- Each of a palm-sized drone's four rotors needs one: it turns the rotor's shaft from a motor that lies flat beside it.
- Datum: top of the flange on the shaft, on the shaft's axis.
- Shaft: flange 2.3 mm across and 0.4 thick; above it a knurled collar of 1.6 mm up to 5.6 mm.
- Pinion: 10 teeth, module 0.3, pressure angle 20°, tip radius 1.92 mm, axis level at 2.5 mm height, from 2.05 to 3.9 mm out. Ratio 1.7.
- Upper bearing's face at 6.4 mm. A 0.3 mm shim, 2.8 mm across and picked at assembly from 0.1 to 0.5 mm in steps of 0.05, goes under it, and about 0.08 mm of end play must remain.
- Cup round the gear: radius 3.3 mm, floor at −0.6 mm with a ring groove 0.25 mm deep at radius 2.3. The lower bearing's flange, 3 mm across, reaches −0.4 mm.
- 1.3 mN m at most, 33,700 rpm, greased; 45 N upward on the shaft at propeller changes.
- Yearly need: 120,000.

The ratio asks for 17 teeth. I mould the gear in acetal, which slides well on a nylon pinion and keeps its size in damp air.

The teeth stand on a 0.7 mm web of 3.1 mm radius, 0.2 mm inside the cup. They reach from 2.45 to 3.05 mm out, where the pinion covers them fully. Their width and height change along the radius, because a crown gear's tooth must widen outward to follow the pinion. The force on them is about 1.3/2.55 = 0.5 N.

A seat 0.3 mm deep lets the flange sink into the web, so the gear sits low under the pinion and still stops on steel. The 1.55 mm bore is pressed on the collar.

The hub goes on up to 6.02 mm. There it backs the shim, leaves 0.08 mm of end play and passes on the 45 N, which is about 10 MPa on 4.3 mm². At 3.1 mm across it stays 0.5 mm clear of the pinion's end. The gate is under the web, and its stub runs in the floor's groove.

CAD program (CadQuery, mm):

```python
"""Crown gear. z = 0 is the web's underside, 0.3 mm below the top of the shaft's flange.

TOWER_Z, FLANGE_Z and CROWN_Z are heights above the drone's underside.
"""

import math
import cadquery as cq

WALL = 0.9
DRAFT = 0.75
SLOPE = math.tan(math.radians(DRAFT))
PLAY = 0.1  # between mouldings
SEAT_GAP = 0.05
LEAD_IN = 0.15
TOWER_Z = 9
CROWN_TEETH = 17
CROWN_R, CROWN_WEB, CROWN_HUB_D, CROWN_GRIP, CROWN_Z = 3.1, 0.7, 3.1, 0.05, 1.2
CROWN_TOOTH = [(2.45, 0.47, 0.1, 0.7), (2.6, 0.76, 0.11, 0.8), (3.05, 1.03, 0.1, 0.62)]  # radius, root width, tip width, height
BUSH_FLANGE_T = 0.2
FLANGE_D, FLANGE_T, FLANGE_Z = 2.3, 0.4, WALL + BUSH_FLANGE_T  # the shaft's flange runs on the lower bush, and the crown gear is pressed down on it
COLLAR_D = 1.6
WASHER_T = 0.3
END_PLAY = 0.08
CROWN_SEAT = FLANGE_Z + FLANGE_T - CROWN_Z
CROWN_L = TOWER_Z - WALL - BUSH_FLANGE_T - END_PLAY - WASHER_T - CROWN_Z

bore = COLLAR_D - CROWN_GRIP
seat_r = FLANGE_D / 2 + SEAT_GAP
gear = (
    cq.Workplane("XZ")
    .polyline([
        (seat_r, 0),
        (CROWN_R, 0),
        (CROWN_R, CROWN_WEB),
        (CROWN_HUB_D / 2 - CROWN_WEB * SLOPE, CROWN_WEB),
        (CROWN_HUB_D / 2 - CROWN_L * SLOPE, CROWN_L),
        (bore / 2, CROWN_L),
        (bore / 2, CROWN_SEAT + 2 * LEAD_IN),
        (bore / 2 + PLAY, CROWN_SEAT),
        (seat_r, CROWN_SEAT),
    ])
    .close()
    .revolve(360, (0, 0, 0), (0, 1, 0))
)

sections = [
    cq.Wire.makePolygon(
        [
            cq.Vector(radius, -root / 2, CROWN_WEB),
            cq.Vector(radius, root / 2, CROWN_WEB),
            cq.Vector(radius, tip / 2, CROWN_WEB + height),
            cq.Vector(radius, -tip / 2, CROWN_WEB + height),
        ],
        close=True,
    )
    for radius, root, tip, height in CROWN_TOOTH
]
tooth = cq.Workplane(obj=cq.Solid.makeLoft(sections, True))
for i in range(CROWN_TEETH):
    gear = gear.union(tooth.rotate((0, 0, 0), (0, 0, 1), i * 360 / CROWN_TEETH))

result = gear
```
